Body of a pressure cooker's emergency relief valve, 100,000 a year. Heights are from the lid's top.

- Lid: 2.5 mm thick, 8.3 mm hole. An M8 x 1 nut with a wave washer clamps from below.
- Seal: silicone washer, 16 mm outside, 10 mm inside, 1.5 mm thick, to be squeezed by a fifth and no more.
- Closing member: an 8 mm steel ball that lifts 2 mm. Shut, a 7.4 mm wide spring pushes it down with 2.75 N; the spring is then 7.5 mm long and bears 2.4 mm above the ball's centre.
- Spring's upper seat: a plug, shoulder at 17.5, pressed into your top end at 20.
- Around it: a steam duct 22 mm wide, roof at 22.7, open to one side.

It must open at 140 kPa and then pass 1.4 g/s of steam. Food foams, and skins or beans may float up against the inlet.

The spring sets the bore: 2.75 N / 0.14 MPa = 19.6 mm², which is 5 mm. The ball seats on that bore's edge, at 4.5 mm height, and the bore below it stays clear, with no spring in the food.

The body is turned from 17 mm hexagon 304 bar. Cup, seat and bore are cut in one set-up, so the ball sits true; the threaded shank follows. The hexagon takes a spanner and covers the washer. A 10 mm shoulder, 1.2 mm high, meets the lid when the 1.5 mm washer has lost a fifth.

The cup has a 9 mm bore, which guides the ball loosely and takes the plug. A 4 mm cross hole at 7 mm height gives two outlets into the duct. The inlet tip is cross-drilled 3 mm, so it has three mouths and one bean cannot shut them all. Flow must be tested.

CAD program (CadQuery, mm):

```python
"""Safety body. A clear 5 mm bore under the ball; the spring lies in the cup, out of the food and above the outlets."""

from math import sqrt
import cadquery as cq

THREAD = 8
THREAD_END = -11.5
SHOULDER_D = 10
HEX_FLATS, HEX_Z, HEX_TOP, TIP_D, TIP_END, INLET_D, INLET_Z = 17, 1.2, 3.7, 6.6, -16.5, 3, -14
SAFETY_BORE = 5
SAFETY_SEAT = 4.5
CUP_D = 12
CUP_BORE = 9
CUP_TOP = 20
OUTLET_D = 4
OUTLET_Z = 7


def cross_hole(d, z, length):
    """A cutter along y, centred on the axis of the part."""
    return cq.Workplane("XZ", origin=(0, 0, z)).circle(d / 2).extrude(length / 2, both=True)


HEX_R = HEX_FLATS / sqrt(3)
BUSH_SHANK = [(TIP_D / 2, TIP_END), (TIP_D / 2, THREAD_END), (THREAD / 2, THREAD_END + 0.7), (THREAD / 2, 0), (SHOULDER_D / 2, 0), (SHOULDER_D / 2, HEX_Z)]

shank = (
    cq.Workplane("XZ")
    .polyline([(0, TIP_END)] + BUSH_SHANK + [(0, HEX_Z)])
    .close()
    .revolve(360, (0, 0, 0), (0, 1, 0))
)
hexagon = cq.Workplane("XY", origin=(0, 0, HEX_Z)).polygon(6, 2 * HEX_R).extrude(HEX_TOP - HEX_Z)
cup = cq.Workplane("XY", origin=(0, 0, HEX_TOP)).circle(CUP_D / 2).extrude(CUP_TOP - HEX_TOP)

body = (
    shank.union(hexagon)
    .union(cup)
    .faces(">Z")
    .workplane(origin=(0, 0, CUP_TOP))
    .cboreHole(SAFETY_BORE, CUP_BORE, CUP_TOP - SAFETY_SEAT)
)

# The cross hole gives the inlet three mouths, so that no one skin or bean blocks it.
body = body.cut(cross_hole(INLET_D, INLET_Z, THREAD))
body = body.cut(cross_hole(OUTLET_D, OUTLET_Z, HEX_FLATS))

result = body
```
